- Gives 160 W from ten heat-pipe legs to air blown from front to rear by a 92 mm square fan.
- Datum: on the stack's underside, 26 mm behind the middle of its front edge, y to the rear. The fan spans about 1 to 93 mm up.
- Legs: 6 mm diameter, vertical, at x = ±22.5 and y = -17, -6.5, 4, 14.5 and 25 mm; to be soldered along their length.
- A removable shroud slides on from the front, then drops 12 mm; its cheeks' inner faces are at x = ±45.75 mm. Its two rubber bumpers reach back to y = -25.5 mm, and the fins' front edges are to squeeze them by 0.5 mm.
- Screwdriver paths, 8 mm across, run vertically at x = ±40, y = 40 mm.
- A plate lies on top, 92 mm up. At x = y = 0 a dished seat, up to 9.1 mm across where it enters the fins, and a nut hang 8.1 mm down.
- Mass limit: 300 g.
- 50,000 stacks a year.

The mass limit rules out copper: the fin sheet comes to about 74 cm³, which is 200 g in aluminium and 660 g in copper. So the fins are 1050-H14, 0.3 mm thick, nickel plated for solder.

Forty-six fins at 2 mm pitch match the fan's height and give about 0.49 m² of surface. All are identical, so one progressive die makes and joins them. Drawn collars and flanges on the straight side edges set the pitch.

Each collar is a teardrop. It hugs the leg with 0.1 mm of gap, and its tip forms a continuous channel to the rear, where a needle can lay solder paste down the full height.

The rear edge bulges to y = 42 mm in the middle and steps back to 31 mm at the corners for the screwdrivers. The front corners are cut to lead the shroud on, and a 10 mm central hole clears the nut and its seat.

The model, in build123d:

```python
"""Fin stack."""

from math import cos, radians, sin
from build123d import *

PIPES = 5
PIPE_HOLE = 6.2
PIPE_PITCH, LEG_PITCH = 8.5, 10.5  # in the base and in the fins: the pipes fan out to the rear
LEG_X = 22.5
FINS = 46
FIN_T = 0.3
FIN_PITCH = 2
FIN_W = 90.6
FIN_FRONT, NOSE_X, NOSE_Y = -26, 43, -22.6  # the cut front corners lead the shroud's cheeks on
SEAMS = [(-22, -19), (-18.6, -15.5), (15.5, 18.8), (19.2, 23), (23.4, 26.3)]
REAR_Y, BULGE_Y, BULGE_ROOT_X, BULGE_X = 31, 42, 37, 22
PASTE_R = 1.4  # the collars are teardrops: their tips form a channel along each leg, for the solder paste's needle
FIN_CENTRE_HOLE = 10  # room for the top plate's well and nut
STACK_H = FINS * FIN_PITCH
PIPE_YS = [(k - (PIPES - 1) / 2) * PIPE_PITCH for k in range(PIPES)]
LEG_YS = [PIPE_YS[0] + k * LEG_PITCH for k in range(PIPES)]
LEGS = [(side * LEG_X, y) for side in (1, -1) for y in LEG_YS]


def polar(r, angle):
    return r * cos(radians(angle)), r * sin(radians(angle))


def rounded(corners):
    """A face from corners (x, y, radius)."""
    face = Face(Wire.make_polygon([c[:2] for c in corners]))
    for x, y, r in corners:
        if r:
            face = face.fillet_2d(r, [face.vertices().sort_by_distance((x, y, 0))[0]])
    return face if face.normal_at().Z > 0 else -face


def both_sides(half):
    """Corners of the side at +x, followed by their mirror image."""
    return half + [(-x, y, r) for x, y, r in reversed(half)]


def rear_outline(half_width, corner_r):
    """The rear edge's side at +x: a bulge, cut back at the corner for the screwdriver."""
    return [(half_width, REAR_Y, corner_r), (BULGE_ROOT_X, REAR_Y, 8), (BULGE_X, BULGE_Y, 8)]


FIN_OUTLINE = both_sides([(NOSE_X, FIN_FRONT, 1), (FIN_W / 2, NOSE_Y, 1)] + rear_outline(FIN_W / 2, 1.5))


def teardrop(grow=0):
    """Corners of a collar, which hugs two thirds of its leg and points to the rear."""
    r = PIPE_HOLE / 2 + grow
    return [(*polar(2 * r, 90), PASTE_R + grow), (*polar(2 * r, 210), r - 0.01), (*polar(2 * r, 330), r - 0.01)]


with BuildPart() as stack:
    with BuildSketch([Plane.XY.offset(k * FIN_PITCH) for k in range(FINS)]):
        add(rounded(FIN_OUTLINE))
        with Locations(LEGS):
            add(rounded(teardrop()), mode=Mode.SUBTRACT)
        Circle(FIN_CENTRE_HOLE / 2, mode=Mode.SUBTRACT)
    extrude(amount=FIN_T)
    with BuildSketch():  # collars and zipper flanges
        with Locations(LEGS):
            add(rounded(teardrop(FIN_T)))
            add(rounded(teardrop()), mode=Mode.SUBTRACT)
        for y0, y1 in SEAMS:
            with Locations((0, (y0 + y1) / 2)), GridLocations(FIN_W - FIN_T, 0, 2, 1):
                Rectangle(FIN_T, y1 - y0)
    extrude(amount=STACK_H)

result = stack.part
```
